Black paint still glints when light strikes it at a shallow angle, and in a telescope that glint washes out faint objects. This part covers the inside of the tube to swallow it.

The tube's bore is 229 mm and its length 315 mm. Measured from the rear end, three nuts stand on the wall at 11 mm and three more fasteners at 304 mm, each set 120 degrees apart. The nuts are 9.2 mm across their corners, and one front fastener is a 9.5 mm screw head. All must seat directly on the wall and stay reachable. A 206 mm mirror is slid in from the front afterwards and must not touch. Nothing loads the part, but it has to stay put in dew and frost and shed no fluff on the glass. 4,000 a year.

Felt traps light between its fibres even at a glancing angle, where paint fails. I use black felt 0.5 mm thick, glued to the wall. It leaves a 228 mm bore, so the mirror goes in with 11 mm to spare all round.

It can be stamped flat and rolled into the tube, so the holes cost nothing extra. It runs from 23 mm to the tube's front end. The plain rear margin leaves the first three nuts over 7 mm clear and saves cutting round them.

At the front the felt has to reach the end, because light enters there. Three 12 mm holes let the fasteners seat on the wall, with at least 1.2 mm round the largest.

CAD program (FreeCAD, mm):

```python
"""Flock lining. z runs forward along the tube, whose rear end is at z = -93."""

import FreeCAD as App
import Part
from FreeCAD import Vector

THIRDS = (0, 120, 240)
CELL_R = 119
TUBE_R = 116
TUBE_T = 1.5
TUBE_SEAT = 23
TUBE_ENDS = (-93, 222)
FRONT_RIM, REAR_RIM = TUBE_ENDS[1] - TUBE_SEAT, TUBE_ENDS[0] + TUBE_SEAT
TUBE_SCREWS = (REAR_RIM - 12, FRONT_RIM + 12)


def ring(outer, inner, z0, z1):
    base = Vector(0, 0, z0)
    return Part.makeCylinder(outer / 2, z1 - z0, base).cut(Part.makeCylinder(inner / 2, z1 - z0, base))


FLOCK_T, FLOCK_R, FLOCK_ENDS, FLOCK_HOLE = 0.5, TUBE_R - TUBE_T, (REAR_RIM, TUBE_ENDS[1]), 12

lining = ring(2 * FLOCK_R, 2 * (FLOCK_R - FLOCK_T), *FLOCK_ENDS)

tube_hole = Part.makeCylinder(FLOCK_HOLE / 2, CELL_R, Vector(0, 0, TUBE_SCREWS[1]), Vector(1, 0, 0))
for angle in THIRDS:
    lining = lining.cut(tube_hole.rotated(Vector(0, 0, 0), Vector(0, 0, 1), angle))

result = lining
Part.show(result)
```
